We need the end connection of a flow meter's pipe section, 6,000 a year. Take the gasket face as datum. On that side it meets a DIN 2633 DN 32 PN 16 line flange: 140 mm across, four M16 bolts on a 100 mm circle, placed 45° off the vertical, and a flat gasket inside a 78 mm circle. On the other side, 40 mm from the datum, it joins the square end of a stainless 316 pipe, 42.4 mm outside and 36 mm inside. The bore must run through without a step.

The gas is dry air, nitrogen, argon or carbon dioxide, at up to 180 °C. Working pressure is 16 bar up to 100 °C, falling to about 15 bar at 180 °C, and the test is at 24 bar, which pushes the joint apart with up to 11.5 kN over the gasket circle. Plant rooms are damp. Cost matters.

The pipe is stainless 316, so the flange is too, and the two can be butt welded. A 140 mm bar cut 40 mm long holds 616 cm³ and the finished part about 213 cm³. Turning from solid would waste two thirds, so at 6,000 a year I forge it, then turn every face and drill the holes.

DIN 2633 sets the 16 mm thickness, the 2 mm raised face and the four 18 mm holes. Behind the plate a 56 mm hub tapers to the pipe's 42.4 mm, so the section changes gradually towards the weld. A 6 mm fillet joins hub and plate and ends about 32 mm from the axis, clear of the M16 washers, which reach in to 35 mm.

The weld end is square, with the pipe's own 3.2 mm wall. Hoop stress there is 2.4 x 36 / 6.4 = 13.5 MPa at the test. The rounded 4 mm lip is the weld's filler.

The part in build123d (millimetres):

```python
"""Flange."""

from build123d import *

PIPE_D, PIPE_BORE = 42.4, 36
FLANGE_D, FLANGE_T, FLANGE_L = 140, 16, 40
RAISED_D, RAISED_H = 78, 2
HUB_D, HUB_END, HUB_R = 56, 6, 6
BOLT_CIRCLE, BOLT_HOLE = 100, 18
BEAD_W, BEAD_R, EDGE = 4, 4.5, 0.5


def turned(points, mode=Mode.ADD, axis=Axis.Z):
    """Revolves an outline of (diameter, height) in the open part; a third number is the radius of a clockwise arc to that point."""
    with BuildSketch(Plane.XZ if axis == Axis.Z else Plane.XY) as outline:
        with BuildLine():
            for (d0, h0, *_), (d, h, *radius) in zip(points, [*points[1:], points[0]]):
                (RadiusArc if radius else Line)((d0 / 2, h0), (d / 2, h), *radius)
        make_face()
    return revolve(outline.sketch, axis, mode=mode)


with BuildPart() as flange:
    # The weld end is square, as EN 1092-1 has it for this stainless wall; its lip is the filler of the bead.
    turned([(PIPE_BORE, 0), (RAISED_D - 2, 0), (RAISED_D, 1), (RAISED_D, RAISED_H), (FLANGE_D, RAISED_H), (FLANGE_D, FLANGE_T),
            (HUB_D, FLANGE_T), (PIPE_D, FLANGE_L - HUB_END), (PIPE_D, FLANGE_L - BEAD_W), (PIPE_D, FLANGE_L, -BEAD_R), (PIPE_BORE, FLANGE_L)])
    rims = lambda d: flange.edges().filter_by(GeomType.CIRCLE).filter_by(lambda e: abs(2 * e.radius - d) < 0.01)
    fillet(rims(HUB_D), HUB_R)
    chamfer(rims(FLANGE_D), EDGE)
    with PolarLocations(BOLT_CIRCLE / 2, 4, 45):
        Hole(BOLT_HOLE / 2)

result = flange.part
```
